An angle sensor reads a stepper motor's shaft from behind, and we need the piece that holds its magnet. Measure from the shaft's rear end.

The shaft is 5 mm in diameter (4.98 actual) and stands 3.5 mm out of the motor's rear face. The magnet is a disc, 6 mm across and 2.5 mm thick, magnetised across its diameter. It must sit against the shaft's end and run true with it, because any offset becomes an angle error. The sensor's face is 3.5 mm behind the shaft's end and nothing else may come within 1 mm of it. The shaft turns at about 100 rpm with almost no load on this piece. It must not disturb the magnet's field. The housing is closed but sees -20 to +60 °C. Quantity: 500 a year.

A steel holder would draw the field away from the sensor, so this is aluminium, turned from 6061 bar. Both bores are cut in one chucking, which puts magnet and shaft on one axis.

The shaft's bore is 5 mm and 3 mm long, which leaves 0.5 mm to the motor's face. The magnet's seat is 6.05 mm wide and 2 mm deep, with a small chamfer at its mouth. The 0.05 mm is room for adhesive. The magnet stands 0.5 mm out of the cup, so it is the nearest thing to the sensor at 1 mm, and the cup's rim stays 1.5 mm away.

The step between the bores lies level with the shaft's end when the magnet touches it. The outside is 7.8 mm, giving a wall of about 0.9 mm round the magnet. With so little load, bonding holds both joints.

The model, in build123d:

```python
"""Magnet cup."""

from build123d import *

MOTOR_SHAFT_D = 5
CUP_D, CUP_BORE, CUP_ON_SHAFT, CUP_ON_MAGNET = 7.8, 6.05, 3, 2


def outline(points):
    """A face through (x, y) or (x, y, corner radius)."""
    with BuildSketch() as face:
        Polygon(*[p[:2] for p in points], align=None)
        for p in points:
            if len(p) > 2:
                fillet(face.vertices().sort_by_distance((p[0], p[1], 0))[0], p[2])
    return face.sketch


def half_section(points):
    """The section of a turned piece, from (radius, z)."""
    return Plane.XZ * outline(points)


r, shaft, seat, edge = CUP_D / 2, MOTOR_SHAFT_D / 2, CUP_BORE / 2, 0.2
with BuildPart() as cup:
    revolve(half_section([(shaft, 0), (seat, 0), (seat, edge - CUP_ON_MAGNET), (seat + edge, -CUP_ON_MAGNET), (r - edge, -CUP_ON_MAGNET), (r, edge - CUP_ON_MAGNET),
                          (r, CUP_ON_SHAFT), (shaft, CUP_ON_SHAFT)]), Axis.Z)

result = cup.part
```
